A hydraulic cylinder tilts a robot's hand through a linkage, and a pair of these links, one on each side of the arm, guides the pin that the cylinder pushes. Take the lower pivot as datum, with y forward along the arm and z up: the link sits there on a 16 mm pin end, and carries the 20 mm cylinder pin 128.5 mm away, while it swings from 37° to 113° above y. A fixed round cap, 38 mm across, stands in its plane at y 45, z 30. Sideways there are 10 mm between the arm's plate and the next moving link. Each link takes up to 12.4 kN along the line of its pins, in either direction and worst at 37°. It is exposed to rain and knocks; 24 are needed a year.

At 37° a straight link would run right over the cap, so this one bows to the rear and passes it with about 4 mm to spare.

The bow costs bending. At the most loaded section, 33 mm wide, the section's middle lies 39 mm off the line of the pins: 12.4 kN × 39 mm gives 330 MPa on an 8 mm plate, and about 370 MPa with the direct load. Structural steel would yield there. Wear steel of 450 HB yields above 1,000 MPa, and it is hard right through, which suits an exposed link.

8 mm also leaves 1 mm of air on each side in the 10 mm gap. The outline is laser cut, with 6 mm radii at the bends and 18 mm radius eyes; the 16 and 20 mm holes are reamed. Zinc flake keeps off rust.

CAD program (CadQuery, mm):

```python
"""Guide link, drawn flat from its lower pivot: x and y here are the brief's y and z, with the link at 61 degrees."""

import cadquery as cq

JIB_LENGTH = 455
ROD_PIN = 20
GUIDE_PIVOT = (JIB_LENGTH - 45, -30)
KNEE = (JIB_LENGTH + 18, 82)
LINK_T, LINK_SEAT = 8, 16


def plus(a, b):
    return a[0] + b[0], a[1] + b[1]


def minus(a, b):
    return a[0] - b[0], a[1] - b[1]


top = minus(KNEE, GUIDE_PIVOT)
outline = [(17, -2), (5, 38), (7, 62), (30, 78), plus(top, (11, -14)), plus(top, (-7, 16)), (-26, 88), (-26, 36), (-17, -2)]

discs = cq.Workplane("XY").pushPoints([(0, 0), top]).circle(18).extrude(LINK_T)

link = (
    cq.Workplane("XY")
    .polyline(outline)
    .close()
    .extrude(LINK_T)
    .edges("|Z")
    .fillet(6)
    .union(discs)
    .faces(">Z")
    .workplane(origin=(0, 0, 0))
    .pushPoints([(0, 0)])
    .hole(LINK_SEAT)
    .pushPoints([top])
    .hole(ROD_PIN)
)

result = link
```
